Two fans blow upward behind a wall-hung inverter, past a heat sink and an inductor box. Design the duct round them. Millimetres from the centre of the housing's rear face (360×462); y up, d behind it.

- Sink: x ±148, y -100 to 78, d to 79.
- Inductor box: x ±152, y 80 to 208, d to 82. Its M4 posts end at (±75,124/164), d=86.8; a steel hanger clamps the duct onto them.
- Two stays end at d=86.8, with M4 nuts at (±134,-151).
- A fan tray, 264×81, closes the underside at y=-213, with M4 screws at x=±122, d=16 and 66. Its fans, 80 square with 74 mouths, pass up into the duct at x=±66, d=41.
- Wall feet push 170 N each at (±134,-175).
- Six M5 cover screws, with heads 8.5 wide, are driven from behind at (±171,7) and (±160,±214). The duct must leave them free.

Installers lift the unit by a ledge behind the housing at mid-height, 25 deep. Outlet openings: 6 wide at most. Outdoors, 15 years; 60,000 a year.

The duct must guide air, rest on posts and stays, and leave room for hands. I deep-draw it from 1.2 mm 3003-H14 aluminium, which gives a back and four sides without seams; it is then trimmed, pierced and powder-coated.

It is 337 × 423 mm and 87.5 deep. Its inner back lies on posts and stays, and its rim stops 0.5 short of the housing.

At mid-height each side steps in by 15 mm. There the wall passes 4.3 mm from the sink instead of 19.3, so less air slips by at the sides. Behind the fins' tips 86.8 - 79 = 7.8 mm stays open, 23 cm² over the sink's width, and some air still passes there. The same waist leaves a ledge of 180 - 153.5 = 26.5 mm for the hands. It also frees the two cover screws at the sides; the corners' 24 mm radius frees the other four, the lower ones by 1.2 mm beside their heads.

The top has 29 slots of 6 × 66 mm: 113 cm² against 86 cm² in the two fan mouths, so the outlet isn't the narrowest point.

The hatch underneath is 216 wide, 2 mm more than the fans at either end. They come out with their tray.

The model, in CadQuery:

```python
"""Shroud. x and y are the brief's; z points forward, and the housing's rear face lies at z = BACK, so z = BACK - d."""

import cadquery as cq

M5_CLEAR = 5.5
M4_WIDE = 5
WAIST_Y = 7
BACK = -86
SHROUD_WIDE, SHROUD_HIGH, SHROUD_CORNER, SHROUD_BACK, SHROUD_THICK, SHROUD_EDGE, SHROUD_GAP = 337, 423, 24, -174, 1.2, 6, 0.5
SHROUD_Y, WAIST_LONG, WAIST_DEEP, WAIST_RADIUS = -1.5, 126, 15, 16
SHROUD_FLOOR = SHROUD_BACK + SHROUD_THICK
VENT_WIDE, VENT_LONG, VENT_PITCH, VENT_COUNT, VENT_Z = 6, 66, 9.5, 29, -128
BOX_Y = 144
BOX_FIN_PITCH = 12.5
POSTS = [(s * 6 * BOX_FIN_PITCH, BOX_Y + t * 20) for s in (-1, 1) for t in (-1, 1)]
CLINCH_SHANK = 5.4
FAN_Z = -127
HATCH = (216, 81.5, 3)
TRAY_SCREWS = [(s * 122, FAN_Z + t * 25) for s in (-1, 1) for t in (-1, 1)]  # as x and z
STAY_X = (-134, 134)
STAY_Y = -140
STAY_NUT_Y = STAY_Y - 11
SHROUD_SCREWS = [(x, STAY_NUT_Y) for x in STAY_X]


def shroud_form():
    """The shroud's outside."""
    x, y, waist = SHROUD_WIDE / 2, SHROUD_HIGH / 2, WAIST_LONG / 2
    side = [(x, SHROUD_Y - y), (x, WAIST_Y - waist), (x - WAIST_DEEP, WAIST_Y - waist + WAIST_DEEP),
            (x - WAIST_DEEP, WAIST_Y + waist - WAIST_DEEP), (x, WAIST_Y + waist), (x, SHROUD_Y + y)]
    return (
        cq.Workplane("XY", origin=(0, 0, SHROUD_BACK))
        .polyline(side + [(-u, v) for u, v in side[::-1]])
        .close()
        .extrude(BACK - SHROUD_GAP - SHROUD_BACK)
        .edges("|Z")
        .filter(lambda e: abs(e.Center().y) < WAIST_LONG)
        .fillet(WAIST_RADIUS)
        .edges("|Z")
        .filter(lambda e: abs(e.Center().y) > WAIST_LONG)
        .fillet(SHROUD_CORNER)
        .faces("<Z")
        .edges()
        .fillet(SHROUD_EDGE)
    )


shroud = shroud_form().faces(">Z").shell(-SHROUD_THICK)

vents = (
    cq.Workplane("XZ", origin=(0, 0, VENT_Z))
    .rarray(VENT_PITCH, 1, VENT_COUNT, 1)
    .slot2D(VENT_LONG, VENT_WIDE, 90)
    .extrude(-SHROUD_HIGH)
)
shroud = shroud.cut(vents)

# the fans' hatch, and the holes for the tray's nuts
hatch = (
    cq.Workplane("XZ", origin=(0, 0, BACK))
    .rect(HATCH[0], 2 * HATCH[1])
    .extrude(SHROUD_HIGH)
    .edges("|Y")
    .fillet(HATCH[2])
)
tray_holes = cq.Workplane("XZ").pushPoints(TRAY_SCREWS).circle(CLINCH_SHANK / 2).extrude(SHROUD_HIGH)
shroud = shroud.cut(hatch).cut(tray_holes)

for places, size in ((POSTS, M4_WIDE), (SHROUD_SCREWS, M5_CLEAR)):
    holes = (
        cq.Workplane("XY", origin=(0, 0, SHROUD_FLOOR))
        .pushPoints(places)
        .circle(size / 2)
        .extrude(-SHROUD_THICK)
    )
    shroud = shroud.cut(holes)

result = shroud
```
